This is the body-side half of a toy robot's left arm, with the shoulder joint. Datum: the shoulder's axis, on the arm's seam plane; "in" is toward the body.

- Body: the skin is 15.5 mm in. Two split bearings of 17.2 mm bore end 19.2 in, and lie from 23.2 to 24.6 in. Beyond them, stops on the body's front half face back in its seam plane, above and below the axis, and begin at a radius of 10.2; the upper one lies from 25.8 to 29.4 in, the lower one from the inner bearing to 29.4.
- A rubber ring, 14 x 2, runs 17.5 in and holds the pose.
- Swing: 10 degrees back to 110 forward. Two lamp wires pass the joint.
- Outer half: bosses 5.4 mm wide, for 2.6 x 8 pan-head screws, 4 mm past the seam, 16.5 below the axis, and 24 forward with 66 below.
- Shoulder lens: two blind holes, 3.3 wide and 0.4 deep, 9.3 either side of the axis, their floors 11 out.
- Hand: a 29.4 mm flange, 1.4 thick, on a forearm that starts 49 below the axis and dips 35 degrees; its front is 48 along.

A child may force the hand with 30 N, 105 mm from the axis. 60,000 a year.

Forcing the hand gives 30 x 0.105 = 3.15 N m, and all of it passes through the joint, so the peg is moulded in one with this shell. It is 16.9 mm thick with a bore of about 9.6 for the wires. At the ring's groove it is weakest, 14 mm outside: 3,150 x 7 / 2,870 = 8 MPa in shear, low for ABS.

The groove leaves 1.6 mm for the 2 mm ring, a squeeze of a fifth. A 19.8 mm flange behind the inner bearing keeps the arm from being pulled out. A lug on the flange, out to 13.1 mm, meets the body's stops flat at both ends of the swing, and so protects the wires from twisting. Its face is loaded highest: 3,150 / 11.6 = 270 N on the 2.9 x 3.6 mm that meet the upper stop is 26 MPa, still under the 40 or so at which ABS yields.

The shell is 1.8 mm thick, with 0.8 more where the upper arm enters the elbow. Screw tubes cross the seam to the outer half's bosses, and two posts hold and key the lens. A rib behind the hand's flange traps it.

Two slides form the peg; the rest opens along its axis.

The part in CadQuery (millimetres):

```python
"""Left arm inner."""

import math
import cadquery as cq

DRAFT = 0.7
FACE = cq.Plane.XZ()  # sketches seen from the front; heights above it point forward
SIDE = cq.Plane.YZ()  # sketches seen from the robot's left; heights point to +x
CLEAR_D = 2.9
BOSS_D = 5.4
WELL_D, WELL_OUT, WELL_FLOOR, SPIGOT = 5.8, 8.4, 1.8, 1.0
ARM_X = 58  # the arm's seam, where this program has x = 0, from the robot's middle; PEG_ROOT, PEG_NECK, PEG_END and RING_X are from there too
SHOULDER_RANGE = (-10, 110)
ARM_WALL = 1.8
SHOULDER = [(-24, 13, 12, 13, 3), (-22.5, 14.5, 13.3, 14.5, 3.2), (-17, 16, 14.5, 15.3, 3.6), (-8, 17.5, 14.7, 14.3, 4), (0, 18, 14.7, 13.2, 4), (7, 17, 14.7, 12.2, 4),
            (12.5, 14, 14.3, 11, 3.6), (16, 10, 13, 9, 3.2), (17.6, 5.5, 10.5, 6, 3)]
ARMOUR_STEP = 1.3
ARMOUR_NOTCH = [(-34, -50), (34, -50), (34, -19), (-2.5, -20), (-3, -11.5), (-6.5, -8.5), (-34, -3)]
UPPER_ARM_R, ELBOW_DROP, FOREARM_DIP, WRIST = 9.8, 49, 35, 50
ELBOW_CUFF = [(0, -50), (12, -50), (16.6, -42, 4), (13, -34), (0, -33)]
ELBOW_LAND = 0.8  # the upper arm's wall is this much thicker where it enters the cuff
FOREARM = [(0, -16), (13, -14, 10), (18.4, -1, 18), (19.3, 13, 8), (17, 19.5, 2), (17.2, 24.5), (18.1, 26.5), (17.8, 38, 30), (16.7, WRIST - 0.3, 1), (0, WRIST + 0.5)]
CUFF_BORE = 13.5
CAP_POSTS, CAP_POST_D, CAP_SEAT = [(-9.3, 0), (9.3, 0)], 3, 11  # two posts hold the shoulder lens in and key it
ARM_SCREWS, ARM_JOINT = [(0, -16.5), (-24, -66)], 4
PEG_R, PEG_BORE, PEG_COLLAR, PEG_FLANGE, PEG_LUG = 8.45, 4.8, 11.8, 9.9, 13.1
PEG_ROOT = 42.7
PEG_NECK = 33
PEG_END = 28.6
RING_X = 40.5
RING_ID = 14
RING_CORD = 2


def tan(degrees):
    return math.tan(math.radians(degrees))


def polar(r, degrees):
    return r * math.cos(math.radians(degrees)), r * math.sin(math.radians(degrees))


def running(steps):
    """The distance run after each step, from 0."""
    run = [0]
    for step in steps:
        run.append(run[-1] + step)
    return run


def step_at(run, s):
    """The number of the step that the distance s falls in."""
    return sum(r <= s for r in run) - 1


def grown(points, grow):
    """An anticlockwise outline of corners (x, y, radius), moved outward by grow."""
    out = []
    for a, b, c in zip(points[-1:] + points[:-1], points, points[1:] + points[:1]):
        u, v = (cq.Vector(b[:2]) - cq.Vector(a[:2])).normalized(), (cq.Vector(c[:2]) - cq.Vector(b[:2])).normalized()
        spot = cq.Vector(b[:2]) + cq.Vector(u.y + v.y, -u.x - v.x) * (grow / (1 + u.dot(v)))
        out.append((spot.x, spot.y, max(b[2] + math.copysign(1, u.cross(v).z) * grow, 0.3) if b[2:] and b[2] else 0))
    return out


def outline(sketch, points, grow=0):
    """The wire through such corners, drawn on a workplane."""
    points = grown(points, grow)
    for k, (a, b, c) in enumerate(zip(points[-1:] + points[:-1], points, points[1:] + points[:1])):
        at = start = cq.Vector(b[:2])
        if b[2]:
            u, v = (cq.Vector(a[:2]) - at).normalized(), (cq.Vector(c[:2]) - at).normalized()
            half = u.getAngle(v) / 2
            reach = b[2] / math.tan(half)
            start, middle, end = at + u * reach, at + (u + v).normalized() * (b[2] / math.sin(half) - b[2]), at + v * reach
        sketch = sketch.lineTo(start.x, start.y) if k else sketch.moveTo(start.x, start.y)
        if b[2]:
            sketch = sketch.threePointArc(middle, end)
    return sketch.close()


def flipped(points):
    return [(-p[0], *p[1:]) for p in reversed(points)]


def block(plane, points, root, tip, draft=DRAFT, grow=0):
    """A drafted prism between two heights above a plane, with the given outline at its tip."""
    base = outline(cq.Workplane(plane).workplane(offset=root), points, grow + abs(tip - root) * tan(draft))
    top = outline(cq.Workplane(plane).workplane(offset=tip), points, grow)
    return cq.Solid.makeLoft([base.val(), top.val()], True)


def pillar(plane, at, d, root, tip, draft=DRAFT):
    """A boss, or the pin of a hole: d across at its tip, thicker toward its root."""
    base, length = cq.Plane(plane.toWorldCoords((*at, root)), plane.xDir, plane.zDir * (tip - root)), abs(tip - root)
    body = cq.Solid.makeCone(d / 2 + length * tan(draft), d / 2, length) if draft else cq.Solid.makeCylinder(d / 2, length)
    return body.moved(cq.Location(base))


def turned(profile, inset=0, plane=cq.Plane.XY()):
    """A body of revolution from corners (radius, height, fillet); one that starts and ends on its axis can be inset."""
    if profile[0][0] == 0:
        profile = [(0 if p[0] == 0 else q[0], *q[1:]) for p, q in zip(profile, grown(profile + flipped(profile[1:-1]), -inset))]
    body = outline(cq.Workplane("XZ"), profile).revolve(360, (0, 0), (0, 1))
    return cq.Workplane(obj=body.val().moved(cq.Location(plane)))


def side_of(side, past=0):
    """All that lies on one side of the seam x = 0, and a little past it."""
    return cq.Workplane("XY").box(200, 400, 800).translate((side * (100 - past), 0, 0))


def stations(rows, inset):
    """The rows of a shell, moved inward by inset, at even steps on curves that never overshoot them."""
    moved = []
    for k, row in enumerate(rows):
        a, b = rows[max(k - 1, 0)], rows[min(k + 1, len(rows) - 1)]
        slopes = [(b[i] - a[i]) / (b[0] - a[0]) for i in (1, 2, 3)]
        shift = inset * slopes[0] / math.hypot(1, slopes[0])
        if k in (0, len(rows) - 1):
            shift = inset * (-1 if k else 1)
        moved.append((row[0] + shift, *(v + m * shift - inset * math.hypot(1, m) for v, m in zip(row[1:4], slopes)), row[4]))
    steps = [math.dist(a[:2], b[:2]) for a, b in zip(moved, moved[1:])]
    rates = [[(v - u) / h for u, v in zip(a, b)] for a, b, h in zip(moved, moved[1:], steps)]
    ways = [rates[0], *([2 * p * q / (p + q) if p * q > 0 else 0 for p, q in zip(a, b)] for a, b in zip(rates, rates[1:])), rates[-1]]
    run, count, out = running(steps), 2 * len(rows) + 2, []
    for i in range(count):
        s = run[-1] * i / (count - 1)
        k = min(step_at(run, s), len(steps) - 1)
        t, h = (s - run[k]) / steps[k], steps[k]
        out.append([(1 + 2 * t) * (1 - t) ** 2 * a + t * (1 - t) ** 2 * h * p + t * t * (3 - 2 * t) * b + t * t * (t - 1) * h * q for a, b, p, q in zip(moved[k], moved[k + 1], ways[k], ways[k + 1])])
    return out


def arch(z, half, depth, n, past, tilt):
    """Half a section of a shell, from seam to seam, leaning in for draft."""
    lean, high = tan(1.5) * depth, depth + past
    turns = [k * math.pi / 400 for k in range(401)]
    rises = [abs(math.sin(t)) ** (2 / n) if 0 < k < 400 else 0 for k, t in enumerate(turns)]
    fine = [cq.Vector(past - high * r, (lean * r - half) * math.copysign(abs(math.cos(t)) ** (2 / n), math.cos(t)), z + tilt * (high * r - past)) for t, r in zip(turns, rises)]
    run = running((b - a).Length for a, b in zip(fine, fine[1:]))
    points = [fine[0]]
    for k in range(1, 12):
        s = run[-1] * k / 12
        i = step_at(run, s)
        points.append(fine[i] + (fine[i + 1] - fine[i]) * ((s - run[i]) / (run[i + 1] - run[i])))
    points.append(fine[-1])
    ways = [cq.Vector(-way * high, lean, way * tilt * high).normalized() * (run[-1] / 12) for way in (1, -1)]
    return cq.Edge.makeSpline(points, tangents=ways, parameters=[float(k) for k in range(13)], scale=False)


def shell(rows, inset, past=0):
    """The inner half of a sculpted body. Its sections fan out, so that its ends have draft."""
    rows, wires = stations(rows, inset), []
    for k, (z, half, depth, _, n) in enumerate(rows):
        edge = arch(z, half, depth, n, past, tan(1) * (1 - 2 * k / (len(rows) - 1)))
        wires.append(cq.Wire.assembleEdges([edge, cq.Edge.makeLine(edge.endPoint(), edge.startPoint())]))
    return cq.Solid.makeLoft(wires)


def well(plane, at, joint, mouth):
    """A screw well that meets a boss at the height joint. Gives its tube and what is cored out of it."""
    tube = pillar(plane, at, WELL_OUT, mouth, joint + SPIGOT)
    hollows = [pillar(plane, at, WELL_D, mouth - 1, joint - WELL_FLOOR), pillar(plane, at, CLEAR_D, joint - 3, joint + 0.5, 0),
               pillar(plane, at, BOSS_D + 0.2, joint + SPIGOT + 0.5, joint, 2)]
    return tube, hollows


INNER, OUTER = -1, 1
FOREARM_PLANE = cq.Plane((0, 0, -ELBOW_DROP), (1, 0, 0), (0, *polar(-1, FOREARM_DIP)))
FLANGE_AT = WRIST - 2  # front of the claw's flange, along the forearm


def arm_form(inset, past=0):
    """Shoulder, upper arm, elbow and forearm of the inner half, inset from the skin."""
    seam = side_of(INNER, past)
    form = cq.Workplane(obj=shell(SHOULDER, inset, past))
    core = shell(SHOULDER, inset + ARMOUR_STEP, past + 1)
    scoops = [block(FACE, ARMOUR_NOTCH, 20 * way, 8 * way, 30, inset - 4).cut(core) for way in (-1, 1)]
    form = form.cut(cq.Workplane("XY").newObject(scoops))
    upper = [(0, -45), (UPPER_ARM_R - inset, -45), (UPPER_ARM_R - inset, -19), (0, -19)]
    if inset:
        upper[1:2] = [(UPPER_ARM_R - inset - ELBOW_LAND, -45), (UPPER_ARM_R - inset - ELBOW_LAND, -31), (UPPER_ARM_R - inset, -26)]
    forearm = FOREARM if not inset else [*FOREARM[:-2], (FOREARM[-2][0], FLANGE_AT + inset), (0, FLANGE_AT + inset)]
    limbs = [turned(upper), turned(ELBOW_CUFF, inset), turned(forearm, inset, FOREARM_PLANE)]
    return form.union(cq.Workplane("XY").newObject([limb.intersect(seam).val() for limb in limbs]))


def cuff_rib():
    """The ring behind the claw's flange."""
    profile = [(12.2, FLANGE_AT - 2.8), (17, FLANGE_AT - 3.1), (17, FLANGE_AT - 1.6), (12.2, FLANGE_AT - 1.8)]
    return turned(profile, plane=FOREARM_PLANE).intersect(side_of(INNER))


def make_left_arm_inner():
    root, neck, end, ring = (x - ARM_X for x in (PEG_ROOT, PEG_NECK, PEG_END, RING_X))
    groove = RING_CORD * 0.7
    peg = [(0, end), (PEG_FLANGE - 0.4, end), (PEG_FLANGE - 0.1, end + 0.3), (PEG_FLANGE, neck), (PEG_R, neck + 0.1), (PEG_R, ring - groove), (RING_ID / 2, ring - groove + 0.05),
           (RING_ID / 2, ring + groove - 0.05), (PEG_R, ring + groove), (PEG_R, root - 0.1), (PEG_COLLAR - 0.2, root + 0.1), (PEG_COLLAR, -12), (0, -12)]
    low, high = SHOULDER_RANGE[1] - 90, 90 + SHOULDER_RANGE[0]  # the lug meets the body's seam plane at both ends of the swing
    lug = [polar(PEG_FLANGE - 1, low), polar(PEG_LUG, low), polar(PEG_LUG, (low + high) / 2), polar(PEG_LUG, high), polar(PEG_FLANGE - 1, high)]
    posts = [pillar(SIDE, at, CAP_POST_D, -20, CAP_SEAT - 0.15) for at in CAP_POSTS]
    wells = [well(SIDE, at, ARM_JOINT, -22) for at in ARM_SCREWS]
    pillars = [*posts, *(tube for tube, _ in wells)]

    arm = arm_form(0).union(turned(peg, plane=SIDE)).union(cq.Workplane(obj=block(SIDE, lug, neck, end, 0.6, -0.05)))
    hollow = arm_form(ARM_WALL, 1).cut(cq.Workplane("XY").newObject([cuff_rib().val(), *pillars]))
    arm = arm.cut(hollow)
    outside = side_of(OUTER).val()
    arm = arm.union(cq.Workplane("XY").newObject([body.intersect(outside) for body in pillars]))
    arm = arm.cut(cq.Workplane("XY").newObject([cut for _, cuts in wells for cut in cuts]))
    bores = [pillar(FOREARM_PLANE, (0, 0), 2 * CUFF_BORE, FLANGE_AT - 1, WRIST + 3, 0),
             pillar(SIDE, (0, 0), 2 * PEG_BORE, -10, neck), pillar(SIDE, (0, 0), 2 * PEG_BORE, end - 1, neck, 25)]
    return arm.cut(cq.Workplane("XY").newObject(bores))


result = make_left_arm_inner()
```
